Behind the curved plastic front of a service robot sits a small colour camera. One part must hold it against the skin and also rest the shell's upper edge on the steel frame. Datum: the camera's axis at the skin's inner face.

- Camera: 26 × 26 mm case, 20 deep. Two ears, 20 to each side of the axis, seat 14 behind the skin and take 2.9 mm tapping screws.
- Skin: 3 mm ABS, leaning back about 4° and curved in plan. The part is bonded to it.
- Frame rim: flat, its top 33 above the axis, its front edge 29 behind the skin, 34 wide.
- Load: 100 N down on the shell's edge when somebody leans on it.
- The shell lifts off forward for service, without loosening anything here.
- Dry, indoors. 300 a year.

The bonding face has to follow a skin that leans and curves, and a mould for 300 small parts a year isn't worth cutting. Laser-sintered PA12 gives that face for nothing.

A frame with a 26.8 mm window surrounds the camera. Two posts end 14 mm behind the skin for its ears, with 2.3 mm pilot holes, 9 mm deep, for the screws. Beside the frame, two webs 20 mm wide rise along the skin and widen the bonded area.

From each web a foot 5 mm thick runs back and lies 21 mm deep on the rim. It has no screw, so the shell can be drawn off forward. With 50 N on each foot, acting in the middle of that overlap about 26 mm from the web, the bending stress is 1,300 / 83 = 16 MPa, roughly a third of the nylon's strength.

The part in CadQuery (millimetres):

```python
"""Upper boss, drawn where it stands in the robot: x to the right, y to the rear, z up from the floor.
The camera's axis meets the skin's inner face at (0, -313, 885)."""

import math
import cadquery as cq

WALL = 3
SIDE_DRAFT = 1.5
BODY_ROWS = [(200, 240, -365), (940, 211, -312)]
BODY_NOSE = (215, 2.8)
CAMERA_Z = 885
CAMERA_BODY = (26, 26, 20)
EAR_DEPTH = 14
UPPER_BOSS_FOOT = (36, -272)
FRAME_T = 3
RIM_Z = 915
PILOT_D = 2.3
HANDS = (-1, 1)
STATIONS = [k / 16 for k in range(-8, 9)]


def slab(x, y, z):
    """A box between two x, two y and two z."""
    size = [abs(b - a) for a, b in (x, y, z)]
    return cq.Workplane("XY").box(*size).translate((sum(x) / 2, sum(y) / 2, sum(z) / 2))


def body_point(t, z):
    """A point of the white body's nose at height z. t: 0 on the centre line, positive to the right."""
    low, high = BODY_ROWS
    half, front = (a + (b - a) * (z - low[0]) / (high[0] - low[0]) for a, b in zip(low[1:], high[1:]))
    depth, power = BODY_NOSE
    lean = math.tan(math.radians(SIDE_DRAFT))
    s, c = math.sin(t * math.pi / 2), math.cos(t * math.pi / 2)
    r = (abs(s) ** power + c**power) ** (-1 / power)
    reach = -front - depth + depth * r * c
    return cq.Vector((half - lean * reach) * r * s, -reach, z)


def outward(t, z):
    along = body_point(t + 0.001, z) - body_point(t - 0.001, z)
    up = body_point(t, z + 0.1) - body_point(t, z - 0.1)
    return along.cross(up).normalized()


def plan_edge(z, inset):
    """The nose's plan at one height, inset square to the skin and closed behind the boss."""
    points = []
    for t in STATIONS:
        p, n = body_point(t, z), outward(t, z)
        step = inset / (1 - n.z**2)
        points.append((p.x - n.x * step, p.y - n.y * step))
    return (
        cq.Workplane("XY", origin=(0, 0, z))
        .spline(points, parameters=[body_point(t, CAMERA_Z).x for t in STATIONS])
        .lineTo(points[-1][0], -200)
        .lineTo(points[0][0], -200)
        .close()
        .val()
    )


def sensor_seat(z):
    """Flat on the inside of the skin, on the centre line; z points out."""
    n = outward(0, z)
    return cq.Plane(origin=body_point(0, z) - n * WALL, xDir=(1, 0, 0), normal=n)


def holder_frame(body, seat):
    """A frame round a sensor's body, with two posts for its ears."""
    w, h, _ = body
    ears = [(hand * (w / 2 + 7), 0) for hand in HANDS]
    rim = cq.Sketch().rect(w + 28, h + 7).vertices().fillet(4)
    frame = cq.Workplane(seat).workplane(offset=2).placeSketch(rim).extrude(-6.5)
    sleeve = cq.Workplane(seat).rect(w + 5, h + 5).extrude(-EAR_DEPTH)
    posts = cq.Workplane(seat).pushPoints(ears).circle(5).extrude(-EAR_DEPTH)
    window = cq.Workplane(seat).workplane(offset=3).rect(w + 0.8, h + 0.8).extrude(-EAR_DEPTH - 4)
    pilots = cq.Workplane(seat).workplane(offset=-EAR_DEPTH).pushPoints(ears).circle(PILOT_D / 2).extrude(9)
    return frame.union(sleeve).union(posts).cut(window).cut(pilots)


body = CAMERA_BODY
z = CAMERA_Z
foot_z = RIM_Z + FRAME_T
foot = UPPER_BOSS_FOOT

(x, y), near = foot, body[0] / 2 + 13
boss = holder_frame(body, sensor_seat(z))
low, high = min(foot_z, z - 14), max(foot_z + 5, z + 14)
for hand in HANDS:
    sides = (hand * near, hand * (x + 10))
    boss = boss.union(slab(sides, (-400, body_point(0, z).y + 16), (low, high)))
    boss = boss.union(slab(sides, (-400, y + 9), (foot_z, foot_z + 5)))

inside = cq.Solid.makeLoft([plan_edge(850, WALL), plan_edge(935, WALL)], True)
result = boss.intersect(cq.Workplane(obj=inside))
```
